- Case of a worm gear reducer: holds two crossed shafts and 0.15 litre of oil.
- Datum: output axis along y, through x = z = 0. Worm axis along x at z = 50 mm.
- Machine faces: z = −60, z = 84, x = −60. M8 bolts at y = ±35, with x = ±40 (base, top) or z = 64 and −40 (rear); one more pair in the front face, x = 60, at z = −40.
- Side covers: 85 mm spigots, seats y = ±31, tips ±21; eight M5 on radius 47.5, first at 22.5°, reaching 7.5 mm in.
- Motor flange: seat x = 60, 55 mm spigot; six M5 on radius 32.5, first along y, reaching 9.5 mm in. It goes on in any of six positions, 60° apart.
- Motor bolts: four M10 on radius 82.5 round the worm axis, first at 45° from y before the flange is turned; nuts on the case's side of the flange, seats x = 70.5.
- Worm bearings: 55 × 13 from x = 40; 35 × 11 from x = −48. End cap: 47 × 7 from x = −57. Bore circlip: 35 × 1.5 from x = −36.5.
- Oil plug: M10 × 1 from above, at x = 18.5, y = 0; seat z = 77.
- Inside: wheel 82.5 × 18, entering sideways; worm thread 29.6, collar 36.
- Loads: 2,230 N worm thrust, 3,380 N on the output, 170 W heat.
- 30,000 a year.

The case needs thin walls, many fins and accurate bores, 30,000 times a year. That suits pressure die casting in A380 with slides, then milled pads and bores. Machined faces stay bright; the rest is painted.

A drum round the output axis and a barrel round the worm carry the bearing loads into a frame with the mounting pads. The 85 mm bore runs right through, so the wheel passes with 1.25 mm all round. The drum wall is 4 mm just behind the lead-in at its mouth.

The worm's room can't be a plain cylinder: at 20.5 mm radius it would all but break into the upper cover screw holes. Flat sides keep 2.5 mm of wall there.

Fins at 9 mm pitch stand in channels 3 mm below the pads, so they shed heat without touching the machine. Cored pockets round the rear bearing avoid a thick lump. The bores for the cover and flange spigots open with 30° lead-ins, 1.5 mm long, for O-rings.

CAD program (build123d, mm):

```python
"""Housing."""

import math
from build123d import *

CENTRES, AXIS_Z = 50, 60  # between the shafts; output axis over the base
HALF_L, HALF_W, TOP = 60, 42.5, 84  # the case, from the output axis
FLANGE_TURN = 60
STOCK, DRAFT, BLEND = 0.5, 1.5, 0.8  # of the die castings; the roots of bosses and of the fins on sides and drum have no blend
LEAD_IN = 1
RING_LEAD_IN = 1.5
INPUT_BEARING = (30, 55, 13)
REAR_BEARING = (15, 35, 11)
BORE_CLIP = (37, 1.5, 3.4, 5.4)  # DIN 472; it holds the rear bearing back when the worm is pressed out
CLIP_PLAY, FLOAT = 0.1, 0.5  # of a circlip in its groove; of the rear bearing in its bore
CAP_D = 47
CAP_W = 7
INPUT_BEARING_AT = 40
REAR_BEARING_AT = -48
CAP_AT = -57
REAR_SHOULDER = REAR_BEARING_AT + REAR_BEARING[2]
CAP_FLOOR = CAP_AT + CAP_W
BORE_CLIP_AT = REAR_SHOULDER + FLOAT
COVER_SCREWS, FLANGE_SCREWS = (47.5, 8, 22.5), (32.5, 6, 0)  # radius, count, first angle
COVER_TAP = (5, 4.2, 8.7, 10)
FLANGE_TAP = (5, 4.2, 11, 13)
PLUG_X = 18.5
PLUG_SEAT = 77
PLUG_TAP = (10, 9, 10, 12)
PLUG_BOSS_R, PLUG_ROOM_R, CORED_LEAD = 8.5, 13, (3.8, 9.5)
FOOT, FOOT_HOLE, FOOT_U, FOOT_Y, REAR_HOLE_Z = 7.5, 9.4, 40, 35, 64  # worm box 050: 80 x 70; the holes narrow to 8.5
PAD_FROM, UPPER_PAD_FROM, PAD_POCKET = 30, 53, (47, 55.5, 29.5, 39.5, 4)
CHANNEL_Y, RAIL_Y, RAIL_DROP, LEDGE_DROP, SIDE_DROP = 25, 28, 1, 3, 0.7
FIN, FIN_PITCH, GUTTER_DROP, GROOVE_DROP, TOP_GROOVE_DROP = 2.4, 9, 7, 30, 20
TOP_FINS, TOP_BAY, END_FINS_TO, FRONT_FINS_TO, FIN_GAP, DRAIN = (-43.5, 40), (-54.5, -46), 28, 17.5, 11, 7
WEB_Y, SLOPE_Y, SLOPE = 20, 28, 40  # floor of a side pocket, and the slope round it
SIDE_FIN_Y, SIDE_FINS, LONG_FIN, STUB = 32, (50, 40, 30), (54, 60), (-48.5, 35)
SEAT_Y, WHEEL_BORE, DRUM_R, BOSS_R, COVER_ROOM_R = 31, 85, 46.5, 5, 54.5
BARREL_R, REAR_BARREL, FRONT_BARREL = 25, (27, -58, -31), (32, 35)  # radius, then places along the worm
FRONT_BOSS_R, FRONT_BOSS_ROOTS, SHOULDER_R = 5.6, 2 * (45, 38, 38), 24.5
ROOM_R, ROOM_FLAT, CORE_DRAFT = 20.5, 17.6, 1  # the flat sides of the worm's room leave 2.5 of wall behind the upper cover screws
REAR_POCKETS = (21.2, 2.8, 12)  # radius, width and depth of the cored pockets round the rear bearing
NUT_ROOM, BOLT_ROOM = (21, LEDGE_DROP), (12, 6)  # diameter and depth, behind the lowest motor bolt
COVER_R = 52.5
MOTOR_HOLES = (82.5, 4, 45)
HUB_Y = 46
CASE_FACES = {  # the four mounting faces as cast
    "top": Plane((0, 0, TOP + STOCK), (1, 0, 0), (0, 0, 1)),
    "base": Plane((0, 0, -AXIS_Z - STOCK), (1, 0, 0), (0, 0, -1)),
    "rear": Plane((-HALF_L - STOCK, 0, 0), (0, 0, 1), (-1, 0, 0)),
    "front": Plane((HALF_L + STOCK, 0, 0), (0, 0, 1), (1, 0, 0)),
}
CASE_SIDES = (Plane.XZ, Plane((0, 0, 0), (-1, 0, 0), (0, 1, 0)))
WORM_PLANE = Plane((0, 0, CENTRES), (0, 1, 0), (1, 0, 0))


def tan(degrees):
    return math.tan(math.radians(degrees))


def polar(radius, degrees):
    return radius * math.cos(math.radians(degrees)), radius * math.sin(math.radians(degrees))


def turned(points, mode=Mode.ADD, on=Plane.XY):
    """Revolves a closed (radius, height) outline about the normal of a plane."""
    with BuildSketch(Plane(on.origin, on.x_dir, -on.y_dir), mode=Mode.PRIVATE) as outline:
        Polygon(*points, align=None)
    return revolve(outline.sketch, Axis(on.origin, on.z_dir), mode=mode)


def solid(points):
    """Closes a (radius, height) contour along the axis."""
    return [(0, points[0][1]), *points, (0, points[-1][1])]


def boss(radius, tip, root):
    """The outline of a round boss that widens by the draft from its tip to its root."""
    return solid([(radius, tip), (radius + abs(root - tip) * tan(DRAFT), root)])


def mouth(radius, at, way=1, length=LEAD_IN):
    """The 30 degree lead-in of a bore that opens toward way."""
    return [(radius + length * tan(30), at), (radius, at - way * length)]


def tapped(thread, drill, thread_depth, depth):
    Hole(thread / 2, thread_depth)
    Hole(drill / 2, depth)


def sink(sketch, depth, draft=DRAFT, mode=Mode.SUBTRACT, blend=0, over=None):
    """A drafted pocket under a sketch. Its floor may be blended, and may follow a body that it lies over."""
    down = -Plane(sketch.faces()[0])
    pockets = extrude(sketch, -depth, mode=Mode.PRIVATE).solids()
    pockets = [pocket.draft(pocket.faces().filter_by(down, reverse=True), down, draft) for pocket in pockets]
    if over:
        pockets = [pocket.cut(over).solids().sort_by(SortBy.VOLUME)[-1] for pocket in pockets]
    if blend:
        pockets = [pocket.fillet(blend, pocket.edges().filter_by_position(Axis(down.location), 0.1, 2 * depth)) for pocket in pockets]
    add(pockets, mode=mode)


def pins(plane, places, diameter, depth, mode=Mode.ADD, draft=2 * DRAFT):
    """Tapered core pins of a die: they hollow a thick place, or give a drill its lead."""
    with BuildSketch(plane, mode=Mode.PRIVATE) as mouths:
        with Locations(*places.local_locations):
            Circle(diameter / 2)
    sink(mouths.sketch, depth, draft, mode)


def recess(face, u0, u1, y0, y1, drop, blend=BLEND, over=None):
    """Sinks a drafted recess and its mirror image into a mounting face, to drop under the finished pads."""
    with BuildSketch(CASE_FACES[face], mode=Mode.PRIVATE) as outline:
        with Locations(*[((u0 + u1) / 2, side * (y0 + y1) / 2) for side in (1, -1)]):
            Rectangle(abs(u1 - u0), y1 - y0)
    sink(outline.sketch, drop + STOCK, blend=blend, over=over)


def cut_both_sides(room):
    add([room, room.mirror(Plane.XZ)], mode=Mode.SUBTRACT)


def side_pocket():
    """The room inside the frame on the near side of the housing."""
    with BuildPart() as pocket:
        for mouth_y, draft, mode in ((HALF_W, DRAFT, Mode.ADD), (SLOPE_Y, SLOPE, Mode.INTERSECT)):
            wall = FOOT - (HALF_W - mouth_y) * tan(draft)
            with BuildSketch(Plane.XZ.offset(HALF_W), mode=Mode.PRIVATE) as outline:
                with Locations((0, (TOP - AXIS_Z) / 2)):
                    Rectangle(2 * (HALF_L - wall), TOP + AXIS_Z - 2 * wall)
                if mode == Mode.ADD:
                    fillet(outline.vertices(), 1.5)
            sink(outline.sketch, HALF_W - WEB_Y, draft, mode)
    return pocket.part


def side_relief(reach=2 * TOP):
    """Between the corner pads, the near edge of the frame stands back a little."""
    with BuildPart() as relief:
        with BuildSketch(Plane.XZ.offset(HALF_W), mode=Mode.PRIVATE) as cross:
            Rectangle(2 * PAD_FROM - 1, 2 * reach)
            with Locations((0, (UPPER_PAD_FROM - PAD_FROM) / 2)):
                Rectangle(2 * reach, UPPER_PAD_FROM + PAD_FROM - 1)
        sink(cross.sketch, SIDE_DROP, SLOPE, Mode.ADD)
    return relief.part


def cover_room():
    """The room for the near cover, which scallops the frame and cuts back the side fins."""
    with BuildPart() as room:
        turned(boss(COVER_ROOM_R, SEAT_Y - 1, HALF_W), on=Plane.XZ)
    return room.part


def wheel_core():
    """The cored room of the wheel, from the middle to the near side."""
    with BuildPart() as core:
        turned(solid([(WHEEL_BORE / 2 - 1, 0), (WHEEL_BORE / 2 - 0.3, SEAT_Y + STOCK), (COVER_R, SEAT_Y + STOCK), (COVER_R, HALF_W)]), on=Plane.XZ)
        pins(Plane.XZ.offset(SEAT_Y + STOCK), PolarLocations(*COVER_SCREWS), *CORED_LEAD)
    return core.part


def worm_cores():
    """The cored room of the worm: a core from each end. They meet beside the rear bearing."""
    front, rear, (_, rear_end, meet) = INPUT_BEARING[1] / 2, REAR_BEARING[1] / 2, REAR_BARREL
    seat, step, cap, floor = INPUT_BEARING_AT + STOCK, INPUT_BEARING_AT - 1.5, CAP_D / 2, CAP_FLOOR - STOCK
    with BuildPart() as long:
        with BuildSketch(WORM_PLANE.offset(meet)):
            Rectangle(2 * ROOM_FLAT, 2 * BARREL_R)
        extrude(amount=step - meet, taper=-CORE_DRAFT)
        turned(solid([(ROOM_R, meet), (ROOM_R + (step - meet) * tan(CORE_DRAFT), step)]), Mode.INTERSECT, WORM_PLANE)
        turned(solid([(front - 0.3, HALF_L + STOCK), (front - 0.9, seat), (SHOULDER_R, seat), (SHOULDER_R - 1, step)]), on=WORM_PLANE)
        for place, root in zip(PolarLocations(*FLANGE_SCREWS), FRONT_BOSS_ROOTS):
            pins(WORM_PLANE.offset(HALF_L + STOCK), Locations(place), CORED_LEAD[0], HALF_L - root - 6.5, draft=DRAFT)
        pins(WORM_PLANE.offset(HALF_L + STOCK), Locations((23.5, 23), (-23.5, 23)), 4, 7)
    with BuildPart() as short:
        turned(solid([(rear - 0.8, meet), (rear - 0.3, floor), (cap - 0.7, floor), (cap - 0.3, rear_end)]), on=WORM_PLANE)
        radius, width, depth = REAR_POCKETS
        with BuildSketch(WORM_PLANE.offset(floor)):
            with PolarLocations(0, 6):
                SlotArc(Edge.make_circle(radius, start_angle=-22, end_angle=22), width)
        extrude(amount=depth, taper=DRAFT)
    return long.part, short.part


def housing_casting():
    past = TOP + 10  # a cut that runs out of the case
    with BuildPart() as barrel:
        turned(solid([(BARREL_R, TOP_BAY[1]), (BARREL_R, HALF_L)]), on=WORM_PLANE)
    with BuildPart() as case:
        with BuildSketch(Plane.XZ):
            with Locations((0, (TOP - AXIS_Z) / 2)):
                RectangleRounded(2 * (HALF_L + STOCK), TOP + AXIS_Z + 2 * STOCK, 2.5)
        extrude(amount=HALF_W, both=True)
        cut_both_sides(side_pocket())
        cut_both_sides(side_relief())

        # Each mounting face: corner pads, two rails, and cooling fins in the channel between them
        for face, pad, channel, fins, drop in (("top", PAD_FROM, past, TOP_FINS, TOP_GROOVE_DROP),
                                               ("base", PAD_FROM, past, (-past, past), GROOVE_DROP),
                                               ("rear", UPPER_PAD_FROM, past, (-past, END_FINS_TO), GROOVE_DROP),
                                               ("front", UPPER_PAD_FROM, UPPER_PAD_FROM, (-past, END_FINS_TO), GROOVE_DROP)):
            recess(face, -PAD_FROM, pad, 0, past, RAIL_DROP)
            recess(face, -PAD_FROM, pad, RAIL_Y, past, LEDGE_DROP)
            recess(face, -past, channel, 0, CHANNEL_Y, LEDGE_DROP)
            roots = {"over": barrel.part} if face == "top" else {"blend": 0}
            for y in (0, FIN_PITCH):
                recess(face, fins[0], FRONT_FINS_TO if face == "front" and y else fins[1], y + FIN / 2, y + FIN_PITCH - FIN / 2, drop, **roots)
            recess(face, *fins, 2 * FIN_PITCH + FIN / 2, CHANNEL_Y, GUTTER_DROP)
        recess("top", *TOP_BAY, 0, 2 * FIN_PITCH - FIN / 2, 2 * GUTTER_DROP)
        recess("top", *TOP_BAY, 0, CHANNEL_Y, GUTTER_DROP)
        recess("top", -FIN_GAP, FIN_GAP, 1.5 * FIN_PITCH, CHANNEL_Y, GUTTER_DROP)
        recess("top", -DRAIN, DRAIN, 1.5 * FIN_PITCH, CHANNEL_Y, TOP_GROOVE_DROP)  # drains the top to both sides
        u0, u1, *rest = PAD_POCKET
        for face, way in (("top", 1), ("top", -1), ("front", -1), ("rear", -1)):
            recess(face, way * u0, way * u1, *rest)
        for way in (1, -1):
            recess("base", way * u0, way * (HALF_L - FOOT), *rest)

        # Room for the nut and tip of the lowest motor bolt, whichever way the flange is turned
        y, z = polar(MOTOR_HOLES[0], MOTOR_HOLES[2] + FLANGE_TURN)
        for diameter, depth in (NUT_ROOM, BOLT_ROOM):
            pins(CASE_FACES["front"], Locations((CENTRES - z, y), (CENTRES - z, -y)), diameter, depth + STOCK, Mode.SUBTRACT)

        # Cored bolt holes and open slots
        for face, holes, slots in (("top", (-FOOT_U, FOOT_U), ()), ("base", (), (-FOOT_U, FOOT_U)),
                                   ("rear", (REAR_HOLE_Z,), (-FOOT_U,)), ("front", (-FOOT_U,), ())):
            with BuildSketch(CASE_FACES[face], mode=Mode.PRIVATE) as bolts:
                for side in (1, -1):
                    for u in holes:
                        with Locations((u, side * FOOT_Y)):
                            Circle(FOOT_HOLE / 2)
                    for u in slots:
                        with Locations((u, side * HALF_W)):
                            SlotCenterToCenter(2 * (HALF_W - FOOT_Y), FOOT_HOLE, rotation=90)
            sink(bolts.sketch, FOOT + 2, 2 * DRAFT)

        # The worm's barrel, with bosses for the flange screws
        turned(solid([(BARREL_R, TOP_BAY[1]), (BARREL_R, FRONT_BARREL[1])]), on=WORM_PLANE)
        bulge = turned(boss(*REAR_BARREL), Mode.PRIVATE, WORM_PLANE).solid()
        add(bulge.fillet(2 * BLEND, bulge.edges().group_by(Axis.X)[-1]))
        turned(boss(FRONT_BARREL[0], HALF_L + STOCK, FRONT_BARREL[1]), on=WORM_PLANE)
        add([turned(boss(FRONT_BOSS_R, HALF_L + STOCK, root), Mode.PRIVATE, Plane(WORM_PLANE.location * place))
             for place, root in zip(PolarLocations(FRONT_BARREL[0] - 0.5, *FLANGE_SCREWS[1:]), FRONT_BOSS_ROOTS)])

        # Side fins
        with BuildSketch(Plane.XZ.offset(WEB_Y), mode=Mode.PRIVATE) as fins:
            with Locations((0, LONG_FIN[1])):
                SlotOverall(LONG_FIN[0], FIN)
            with Locations(*[(way * (HALF_L - 18), z) for way in (1, -1) for z in SIDE_FINS]):
                SlotOverall(25, FIN)
            with Locations(STUB):
                Circle(1.8)
        near = [fin.fillet(0.6, fin.edges().group_by(Axis.Y)[0])
                for fin in extrude(fins.sketch, SIDE_FIN_Y - WEB_Y, taper=DRAFT, mode=Mode.PRIVATE).solids()]
        add([*near, *[fin.mirror(Plane.XZ) for fin in near]])

        # The wheel's drum, with bosses for the cover screws
        cut_both_sides(cover_room())
        for side in CASE_SIDES:
            turned(boss(DRUM_R, SEAT_Y + STOCK, 0), on=side)
            with BuildSketch(side.offset(WEB_Y)):
                with PolarLocations(*COVER_SCREWS):
                    Circle(BOSS_R)
            extrude(amount=SEAT_Y + STOCK - WEB_Y, taper=DRAFT)

        # The oil plug's boss, in a clearing among the fins
        port = Plane((PLUG_X, 0, 0))
        turned(boss(PLUG_ROOM_R, PLUG_SEAT - 1, TOP), Mode.SUBTRACT, port)
        turned(boss(PLUG_BOSS_R, PLUG_SEAT + STOCK, CENTRES), on=port)

        cut_both_sides(wheel_core())
        add(worm_cores(), mode=Mode.SUBTRACT)
    return case.part


with BuildPart() as housing:
    add(housing_casting())
    with Locations((0, 0, (TOP - AXIS_Z) / 2)):  # the pads are milled
        Box(2 * HALF_L, 2 * HUB_Y, TOP + AXIS_Z, mode=Mode.INTERSECT)
    for side in CASE_SIDES:
        seat = [(COVER_R + 1, HALF_W), (COVER_R + 1, SEAT_Y), *mouth(WHEEL_BORE / 2, SEAT_Y, length=RING_LEAD_IN), (WHEEL_BORE / 2, 0)]
        turned(solid(seat), Mode.SUBTRACT, side)
        with Locations(side.offset(SEAT_Y)), PolarLocations(*COVER_SCREWS):
            tapped(*COVER_TAP)
    front, rear = INPUT_BEARING[1] / 2, REAR_BEARING[1] / 2  # housing seats 6006 and 6202, H7, bored in line
    turned(solid([*mouth(CAP_D / 2, REAR_BARREL[1], -1), (CAP_D / 2, CAP_FLOOR), *mouth(rear, CAP_FLOOR, -1), (rear, INPUT_BEARING_AT),
                  (front, INPUT_BEARING_AT), *mouth(front, HALF_L, length=RING_LEAD_IN)[::-1]]), Mode.SUBTRACT, WORM_PLANE)
    with BuildSketch(WORM_PLANE.offset(BORE_CLIP_AT - CLIP_PLAY)):
        Circle(BORE_CLIP[0] / 2)
    extrude(amount=BORE_CLIP[1] + CLIP_PLAY, mode=Mode.SUBTRACT)
    with Locations(WORM_PLANE.offset(HALF_L)), PolarLocations(*FLANGE_SCREWS):
        tapped(*FLANGE_TAP)
    with Locations((PLUG_X, 0, PLUG_SEAT)):
        Cylinder(PLUG_BOSS_R + 1, 1, align=(Align.CENTER, Align.CENTER, Align.MIN), mode=Mode.SUBTRACT)
        tapped(*PLUG_TAP)

result = housing.part
```
